A cleaning robot looks backward with a depth camera behind its rear cover. The bracket holds that camera on a sheet-metal shelf.

- Camera: 90 × 25 × 24 mm, 72 g. Two M3 threads in its back, 45 mm apart and 7 mm deep, on its centre line.
- Its back plane is y = 0, rearward positive; the shelf's top is z = 0. The camera's axis is level at z = 62, in the middle of a 94 × 32 mm window in the cover.
- Shelf: two M5 threads at x = ±22.5, y = −19.
- A neighbouring bracket begins 38 mm to one side of the middle.

The picture must not shake while the robot drives over joints in the floor. Splashes are possible. 1,000 are needed each year.

The camera needs a level axis at a set height and a stiff support. A folded angle of 3 mm S235 gives both. It is laser-cut and zinc-plated.

It is 64 mm wide. That leaves 9.5 mm outside each screw and stays 6 mm clear of the next bracket. The upright is 72 mm high, with two 3.4 mm holes at 62 mm. M3 × 8 screws come from the front of the robot, through the sheet, and enter the camera by 5 mm of its 7.

As a cantilever 62 mm long, the upright has a stiffness of about 370 N/mm. With 0.1 kg at its top that gives some 300 Hz on a rigid shelf, far above what wheels on a floor excite, so it needs no rib.

The 30 mm foot points away from the window and has two 5.5 mm holes over the shelf's threads.

The model, in FreeCAD:

```python
"""Camera bracket."""

import math

import FreeCAD as App
import Part
from FreeCAD import Vector

X, Y, Z = Vector(1, 0, 0), Vector(0, 1, 0), Vector(0, 0, 1)
SHEET = 3
BEND_R = {3: 4, 4: 5, 6: 8, 8: 10}  # inside radius by thickness
CLEAR = {3: 3.4, 4: 4.5, 5: 5.5, 6: 6.6, 8: 9}  # ISO 273 medium
FLANGE, FLANGE_HOLE = 30, 19  # a folded edge, and its screws from the outer face
CAMERA_H, CAMERA_SCREWS = 62, (-22.5, 22.5)


def holes(shape, points, way, d, depth):
    return shape.cut([Part.makeCylinder(d / 2, depth, at, way) for at in points])


def folded(width, height, t):
    """The section of bent sheet, on the plane x = -width / 2."""
    x = -width / 2
    inner = BEND_R[t]
    outer = inner + t
    mid = math.sqrt(0.5)

    def at(y, z):
        return Vector(x, y, z)

    def bend(r):
        return Part.Arc(
            at(-outer, outer - r),
            at(-outer + r * mid, outer - r * mid),
            at(-outer + r, outer),
        ).toShape()

    return Part.Face(Part.Wire([
        Part.makeLine(at(-FLANGE, 0), at(-outer, 0)),
        bend(outer),
        Part.makeLine(at(0, outer), at(0, height)),
        Part.makeLine(at(0, height), at(-t, height)),
        Part.makeLine(at(-t, height), at(-t, outer)),
        bend(inner),
        Part.makeLine(at(-outer, t), at(-FLANGE, t)),
        Part.makeLine(at(-FLANGE, t), at(-FLANGE, 0)),
    ]))


def camera_feet(y, way):
    return [Vector(x, y - way * FLANGE_HOLE, 0) for x in CAMERA_SCREWS]


def angle_bracket(width, height, feet, foot_hole=CLEAR[5]):
    """An L of sheet: its upright's outer face is y = 0, and its foot points to -y."""
    bracket = folded(width, height, SHEET).extrude(X * width)
    # the upright's top corners
    corners = [
        e for e in bracket.Edges
        if abs(e.CenterOfMass.z - height) < 1e-3 and abs(abs(e.CenterOfMass.x) - width / 2) < 1e-3
    ]
    bracket = bracket.makeFillet(5, corners)
    return holes(bracket, feet, Z, foot_hole, SHEET)


def make_camera_bracket():
    bracket = angle_bracket(64, CAMERA_H + 10, camera_feet(0, 1))
    return holes(bracket, [Vector(x, 0, CAMERA_H) for x in CAMERA_SCREWS], -Y, CLEAR[3], SHEET)


result = make_camera_bracket()
Part.show(result)
```
